- Keeps a loaded cable drum from running back, and lets it go when a finger squeezes the pawl.
- Datum: its pivot, a 12 mm sleeve between frame sides 50 mm apart. A collar on the sleeve at each side of the pawl, 16 mm across and 4.7 mm long, keeps it midway. Axes are the pawl's own when seated.
- Drum axle at (66.3, 22.4). Two ratchet wheels, 6 mm thick and 29 mm apart, with 16 teeth, tips at radius 44.5 and roots at 37.7 mm.
- Each wheel pushes with 3.6 kN at about (49, −15), back toward the pivot.
- A return spring on the sleeve is 16.4 mm across and 31.6 mm long. One leg presses the pawl toward the drum from about (9, −18).
- A 19 mm wide spring leaf needs a flat seat at y = −16.5, with two 3.5 mm rivets at x = 16, 8.4 mm apart.
- The lever's own pawl lands on its upper side, about 12 mm from the pivot, to end each stroke.
- Outdoors, oiled. 100,000 a year.

Two wheels ask for two fingers that move as one, so I fold both from a single 3 mm blank of C45, joined by a bridge under the pivot. It runs in a progressive die, is hardened and gets a zinc flake coating. Electroplating could charge steel this hard with hydrogen, and a loaded finger might then crack without warning.

The fingers stand 40 mm apart over their outsides, which puts each one within its wheel's thickness. Between them 34 mm is left for the spring. The bridge's inner face is the leaf's seat, with two 3.7 mm holes, and its rear edge takes the spring's leg. The bends have a 4.5 mm inside radius.

A 14 mm wide tongue runs on from the bridge and bends down 50 degrees as the trigger, so no extra piece is needed. The hub is humped above the 12.3 mm pivot hole, where the lever's pawl lands.

The weak spot is the neck behind each tip, where the finger steps down past the bridge. I estimate 1,250 MPa there at full load, just under yield, and it is to be tested.

The model, in OpenSCAD:

```openscad
// Holding pawl.

$fn = 96;
eps = 0.01;

JOURNAL_HOLE = 12.3;
PAWL_T = 3;
PAWL_R = 4.5;
HOLD_OUT = 20;
HOLD_BRIDGE = [10, 22];
HOLD_FOLD = -12;
HOLD_FINGER = [
    [HOLD_BRIDGE[1], HOLD_FOLD, 0], [26, HOLD_FOLD, 1.5], [29, -18.5, 3],
    [47.7, -18.5, 1], [50.5, -11.1, 1.6], [32, -10.5, 6], [24, -2, 10], [13, 1, 5],
    [4.5, 11.7, 9.5], [-10, 11.7, 9], [-10, HOLD_FOLD, 9.5], [HOLD_BRIDGE[0], HOLD_FOLD, 0]
];
HOLD_FLOOR = HOLD_FOLD - PAWL_R;
TRIGGER_W = 14;
TRIGGER_L = 21;
TRIGGER_R = 2.5;
TRIGGER_BEND = 50;
TRIGGER_X = 6;
LEAF_RIVET_HOLE = 3.7;
LEAF_RIVET_X = 16;
LEAF_RIVET_Z = 4.2;

function polar(r, angle, x = 0, y = 0) = [x + r * cos(angle), y + r * sin(angle)];

function xy(c) = [c[0], c[1]];
function unit(v) = v / norm(v);

// The points of the arc that rounds corner p, between its neighbours a and b.
function corner_arc(a, p, b, r) =
    let (
        u = unit(a - p),
        v = unit(b - p),
        half = acos(u * v) / 2,
        centre = p + unit(u + v) * r / sin(half),
        start = p + u * r / tan(half) - centre,
        from = atan2(start[1], start[0]),
        sweep = sign(cross(-u, v)) * (180 - 2 * half),
        steps = max(1, ceil(abs(sweep) * $fn / 360))
    )
    [for (i = [0:steps]) polar(r, from + sweep * i / steps, centre[0], centre[1])];

// A polygon through the corners, each with its radius.
module rounded(corners) {
    n = len(corners);
    polygon([
        for (i = [0:n - 1])
            let (c = corners[i])
            each c[2] > 0
                ? corner_arc(xy(corners[(i + n - 1) % n]), xy(c), xy(corners[(i + 1) % n]), c[2])
                : [xy(c)]
    ]);
}

// A plate centred on height z, through the corners, each with its radius.
module outline(corners, z, thickness) {
    translate([0, 0, z])
        linear_extrude(height = thickness, center = true)
            rounded(corners);
}

// A block along the bridge, its two lower edges rounded.
// It runs past the ends and the top by over.
module trough(half_width, floor, radius, over = 0) {
    top = HOLD_FOLD + 0.5 + over;
    translate([HOLD_BRIDGE[0] - over, 0, 0])
        rotate([90, 0, 90])
            linear_extrude(height = HOLD_BRIDGE[1] - HOLD_BRIDGE[0] + 2 * over)
                rounded([
                    [top, -half_width, 0],
                    [top, half_width, 0],
                    [floor, half_width, radius],
                    [floor, -half_width, radius]
                ]);
}

// two side plates, pierced alike, and the web that joins them
module side() {
    difference() {
        outline(HOLD_FINGER, HOLD_OUT - PAWL_T / 2, PAWL_T);
        cylinder(d = JOURNAL_HOLE, h = HOLD_OUT + 1);
    }
}

module web() {
    difference() {
        trough(HOLD_OUT, HOLD_FLOOR - PAWL_T, PAWL_R + PAWL_T);
        trough(HOLD_OUT - PAWL_T, HOLD_FLOOR, PAWL_R, over = eps);
    }
}

// the trigger, bent down from the web
tip = polar(TRIGGER_L, 180 + TRIGGER_BEND, TRIGGER_X, HOLD_FLOOR - PAWL_T / 2);
miter = PAWL_T / 2 * tan(TRIGGER_BEND / 2);

module trigger() {
    difference() {
        outline(
            [
                [HOLD_BRIDGE[0] + eps, HOLD_FLOOR, 0],
                [TRIGGER_X - miter, HOLD_FLOOR, PAWL_R + PAWL_T],
                concat(polar(PAWL_T / 2, 90 + TRIGGER_BEND, tip[0], tip[1]), [0]),
                concat(polar(-PAWL_T / 2, 90 + TRIGGER_BEND, tip[0], tip[1]), [0]),
                [TRIGGER_X + miter, HOLD_FLOOR - PAWL_T, PAWL_R],
                [HOLD_BRIDGE[0] + eps, HOLD_FLOOR - PAWL_T, 0]
            ],
            0,
            TRIGGER_W
        );
        // round the two corners of the tip
        translate([tip[0], tip[1], 0])
            rotate([0, 0, 180 + TRIGGER_BEND])
                for (m = [0, 1])
                    mirror([0, 0, m])
                        translate([-TRIGGER_R, 0, TRIGGER_W / 2 - TRIGGER_R])
                            rotate([90, 0, 0])
                                linear_extrude(height = PAWL_T + 2 * eps, center = true)
                                    difference() {
                                        square(TRIGGER_R + eps);
                                        circle(r = TRIGGER_R);
                                    }
    }
}

module rivet_holes() {
    for (z = [LEAF_RIVET_Z, -LEAF_RIVET_Z])
        translate([LEAF_RIVET_X, 0, z])
            rotate([90, 0, 0])
                cylinder(d = LEAF_RIVET_HOLE, h = PAWL_T - HOLD_FLOOR + eps);
}

difference() {
    union() {
        web();
        side();
        mirror([0, 0, 1]) side();
        trigger();
    }
    rivet_holes();
}
```
